- Carries the two vanes of a vacuum pump's second stage, and works the oil pump with its rear end. 600 a year.
- Datum: shaft axis; z = 0 at the chamber's rear wall, z toward the motor (mm).
- Iron chamber: bore 120, 40 long, centred 9 below the axis; 0.04 gap at the top.
- Vanes 7.92 thick, 37.5 high, sinking in fully. Two springs, 4.6 across, join them at z = 10 and 30.
- Front: bearing bore 25 from z = 40. At z = 52 the driving rotor's journal begins, with a round-ended socket 18 × 8, 8 deep.
- Rear: bearing bore 25 down to a flat lid at z = −30. The last 8 of it is the oil pump's room, with a sprung slider from the side. Needed: 27 mL/s.
- The rear bearing plate is pushed on over this end last.
- At most 10 N m, 1,400 rpm. With 1.2 bar across the rotor, each bearing carries 0.12 × 102 × 40 / 2 = 245 N.

An eccentric on the rear journal saves the oil pump a shaft of its own. It is 20.94 mm across, 8 mm long and 2 mm off centre. In the 25 mm bore that leaves a crescent of 146 mm², and 146 × 8 mm³ at 23.3 turns a second is 27 mL/s. Its farthest point is 12.47 mm from the axis, inside the 12.48 mm journal radius, so the bearing plate slides over it.

At the front a tang of 17 × 7.9 mm, 8 mm long, enters the socket with 0.1 mm of play across its flats. Even the full 10 N m twists it with only about 10,000 / (0.25 × 17 × 7.9²) = 38 MPa. The front journal is 11.5 mm long; behind the bore's lead-in it carries 245 / (25 × 10.5) = 0.9 MPa.

The whole piece is turned from C45 bar, slotted, hardened on the journals and ground between centres. The drum is 101.92 mm across and has 0.06 mm of end play. Its two 8 mm slots stop 13 mm from the axis, outside the journals, and 5 mm cross holes take the springs.

CAD program (OpenSCAD, mm):

```openscad
// Second rotor.

$fn = 192;

ROTOR_D = 102;
TIP_GAP = 0.04;  // set on foil before the stack is pinned
PLATE_T = 30;
STAGE2 = 40;
END_PLAY = 0.06;  // at 100 C in iron at 75 C the rotor gains 0.015
JOURNAL_D = 24.96;
ROOT_R = 0.4;
SLOT_W = 8;
SLOT_FLOOR = 13;
POCKET_D = 5;
SPRINGS2 = [-10, 10];
STUB_L = 18;
TANG = [17, 7.9];
TANG_L = 8;
CENTRE_DEPTH = 4;  // centres for grinding
TANG_Z = STAGE2 + PLATE_T - STUB_L - 0.5;
THROW = 2;
PUMP_DEPTH = 8;
CAM_AT = [THROW, 0];
CAM_D = 20.94;
CAM_Z = 0.1 - PLATE_T;
eps = 0.01;

function arc(centre, r, from, to, steps = 12) =
    [for (i = [0 : steps])
        let (a = from + (to - from) * i / steps)
        centre + r * [cos(a), sin(a)]];

// Cone that opens upward at z = 0, with its tip at CENTRE_DEPTH below.
module centre_hole() {
    translate([0, 0, -CENTRE_DEPTH])
        cylinder(h = CENTRE_DEPTH + eps, r1 = 0, r2 = (CENTRE_DEPTH + eps) * tan(30));
}

module rotor(length, rear, front, springs) {
    d = ROTOR_D - 2 * TIP_GAP;
    face = END_PLAY / 2;
    root_x = JOURNAL_D / 2 + ROOT_R;

    difference() {
        rotate_extrude()
            polygon(concat(
                [[0, rear], [JOURNAL_D / 2, rear]],
                arc([root_x, face - ROOT_R], ROOT_R, 180, 90),
                [[d / 2, face], [d / 2, length - face]],
                arc([root_x, length - face + ROOT_R], ROOT_R, 270, 180),
                [[JOURNAL_D / 2, front], [0, front]]
            ));

        // vane slots
        for (a = [90, 270])
            rotate([0, 0, a])
                translate([SLOT_FLOOR, -SLOT_W / 2, 0])
                    cube([ROTOR_D, SLOT_W, length]);

        // spring pockets, from slot floor to slot floor
        for (z = springs)
            translate([0, 0, length / 2 + z])
                rotate([90, 0, 0])
                    cylinder(h = 2 * SLOT_FLOOR + 2 * eps, d = POCKET_D, center = true);
    }
}

module tang() {
    translate([0, 0, TANG_Z - eps])
        linear_extrude(height = TANG_L + eps)
            hull()
                for (side = [-1, 1])
                    translate([side * (TANG[0] - TANG[1]) / 2, 0])
                        circle(d = TANG[1]);
}

difference() {
    union() {
        rotor(STAGE2, CAM_Z + PUMP_DEPTH, TANG_Z, SPRINGS2);
        tang();
        // eccentric of the oil pump
        translate([CAM_AT[0], CAM_AT[1], CAM_Z])
            cylinder(h = PUMP_DEPTH + eps, d = CAM_D);
    }
    translate([0, 0, TANG_Z + TANG_L])
        centre_hole();
    translate([0, 0, CAM_Z])
        rotate([180, 0, 0])
            centre_hole();
}
```
